Two rails tie together the three plastic discs that carry battery and electronics inside the 64 mm bore of an underwater vehicle's dry tube. Each lies on flats 27.4 mm from the tube's axis, in notches 11.6 mm wide, and is held by M2 screws 2.5, 118.5 and 223 mm behind the front disc's front face, the discs spanning 225.5 mm in all. On its inner face one rail carries a slide sensor with M2 threads at 32.5 and 88.5 mm, the other two limit sensors with threads at 15 and 75 mm; the battery's drive pulls with 30 N at most, and ten rails are needed a year.

Only 4.6 mm lies between the flats and the tube, and the tube slides over the finished chassis, so nothing may stand proud. A flat strip 8 mm wide and 2 mm thick, with countersunk screws, does it. Its outer corners reach 29.7 mm from the axis, 2.3 mm clear of the bore.

The strip is 225.5 mm long, flush with the outer faces of the end discs. It is laser-cut from 6061 sheet, then drilled and countersunk in a jig, which keeps the discs at their true spacing.

Both rails get all seven holes. The sensors' holes do not clash, so one piece serves either side and a spare fits both.

Strength is no issue. If one rail took the whole 30 N, its section through a countersink, about 10 mm², would see 3 MPa.

The model, in CadQuery:

```python
"""Rail."""

import cadquery as cq

METRIC = {1.6: (0.35, 1.8, None), 2: (0.4, 2.2, 4.5), 2.5: (0.45, 2.7, 5.6), 3: (0.5, 3.2, 6.72)}
STROKE = 60
DISC_T = 5
DISC_XS = (203, 319, 423.5)
RAIL_W = 8
RAIL_T = 2
RAIL_L = DISC_XS[2] + DISC_T - DISC_XS[0]
SWITCH_XS = (218, 218 + STROKE)
POT_SCREW_DX = 28
TRIM_X = 263.5


def rail_screw_xs():
    """Along a rail: discs, limit switches, potentiometer."""
    return [x + DISC_T / 2 for x in DISC_XS], list(SWITCH_XS), [TRIM_X - POT_SCREW_DX, TRIM_X + POT_SCREW_DX]


def rail_seats():
    return [(x - DISC_XS[0], 0) for xs in rail_screw_xs() for x in xs]


_, clear, head = METRIC[2]

rail = (
    cq.Workplane("XY")
    .box(RAIL_L, RAIL_W, RAIL_T, centered=(False, True, False))
    .faces(">Z")
    .workplane(origin=(0, 0, RAIL_T))
    .pushPoints(rail_seats())
    .cskHole(clear, head, 90)
)

result = rail
```
